- Hangs a rod aerial under each of a drone's four arms; 480 a year.
- Arm: carbon tube, 40 mm outside, which must not be drilled for fixing or dented. It has one 5.5 mm hole underneath, for the aerial's lead.
- Datum: the tube's axis at that hole. Along the tube, 18 mm are free on either side.
- Aerial: 30 g, 258 mm long, on a hollow M6 stud 9 mm long, pointing straight down. Its lead leaves through the stud with a plug 3.6 mm across.
- A branch may catch the tip with 5 N, which twists the clamp on the arm with about 1.5 N m.
- Vibration, rain.

A slit ring grips the tube without drilling it and spreads the pressure. It is milled from 6061, 12 mm wide, with a bore of 40.1 mm and a 4.45 mm wall that can flex. A knock of 1.5 N m asks for only 75 N of friction at the tube's surface.

On top, two ears stand either side of a 3 mm slit. An M3 × 14 passes one with clearance and threads into the other, 29 mm above the axis, clear of the tube. R3.5 fillets lead the ears and the foot into the ring.

The foot reaches 34 mm below the axis and is tapped M6 right through to the bore. That gives 14 mm of depth for the 9 mm stud, and the plug passes on into the hole in the tube, so no lead shows outside.

CAD program (OpenSCAD, mm):

```openscad
// Aerial clamp. A slit ring on the arm, with y up; the rod hangs from its foot.

$fn = 192;
EPS = 0.01;

CLEAR = 3.4;  // M3 clearance hole
ARM_D = 40;
ARM_SEAT = ARM_D + 0.1;
RING_D = 49;
RING_T = 12;
RING_EAR_W = 14;
RING_TOP = 33;
RING_FOOT = 34;
RING_SCREW = 29;
RING_SLIT = 3;
RING_R = 3.5;
RING_EAR_R = 1.5;

// What a drill takes from the surface at z = 0 upward.
module drill(d, depth) {
    translate([0, 0, -EPS])
        cylinder(d = d, h = depth + 2 * EPS);
}

module ring_outline() {
    offset(r = -RING_R) offset(delta = RING_R) {
        circle(d = RING_D);
        translate([0, (RING_TOP - RING_FOOT) / 2])
            offset(r = RING_EAR_R)
                square([RING_EAR_W - 2 * RING_EAR_R, RING_TOP + RING_FOOT - 2 * RING_EAR_R], center = true);
    }
}

module ring() {
    difference() {
        linear_extrude(height = RING_T, center = true)
            difference() {
                ring_outline();
                circle(d = ARM_SEAT);
                translate([-RING_SLIT / 2, 0])
                    square([RING_SLIT, RING_TOP + EPS]);
            }
        translate([RING_EAR_W / 2, RING_SCREW, 0])
            rotate([0, -90, 0]) {
                drill(3, RING_EAR_W);  // M3 in the far ear
                drill(CLEAR, RING_EAR_W / 2);
            }
        translate([0, -RING_FOOT, 0])
            rotate([-90, 0, 0])
                drill(6, RING_FOOT);  // M6
    }
}

ring();
```
